Two short posts carry a roof sign whose frame is a 25 mm square steel tube, its underside 35.5 mm above the roof. Each stands on 1.5 mm roof sheet over a 40 mm square frame tube with 3 mm walls and 4 mm outer corner radii, centred on a 9 mm hole that is reached from below. Someone may pull at the sign's top edge, 310 mm above the roof, with 150 N; the sign has to come off for transport, and 600 posts are needed a year.

The pull puts 150 x 310 / 2 = 23 N m on each post's foot. I make the post a plain turned bar of S235, 35.5 mm long, welded to the sign's tube and bolted from below, so the sign lifts off with two bolts.

The diameter is 28 mm. The frame tube is flat over only 32 mm between its corner radii, so this is a broad foot that still stands on flat metal. It leaves 1.5 mm of ledge on each side of the 25 mm tube for the weld. Tilting about the foot's edge loads the bolt with 23 N m / 14 mm = 1.7 kN, which suits M8.

A 6.8 mm core hole runs right through, so chips fall clear of the tap, and the lower 22 mm are threaded. An M8 x 16 bolt passes 4.5 mm of wall and roof and still engages 11.5 mm.

The part in CadQuery (millimetres):

```python
"""Sign post."""

import cadquery as cq

ROOF = 1780
CRADLE = 25
CRADLE_Z = 1828
SIGN_POST_D = 28
SIGN_POST_L = CRADLE_Z - CRADLE / 2 - ROOF
SIGN_THREAD = 22

result = (
    cq.Workplane("XY")
    .circle(SIGN_POST_D / 2)
    .circle(6.8 / 2)
    .extrude(SIGN_POST_L)
    .cut(cq.Workplane("XY").circle(8 / 2).extrude(SIGN_THREAD))
)
```
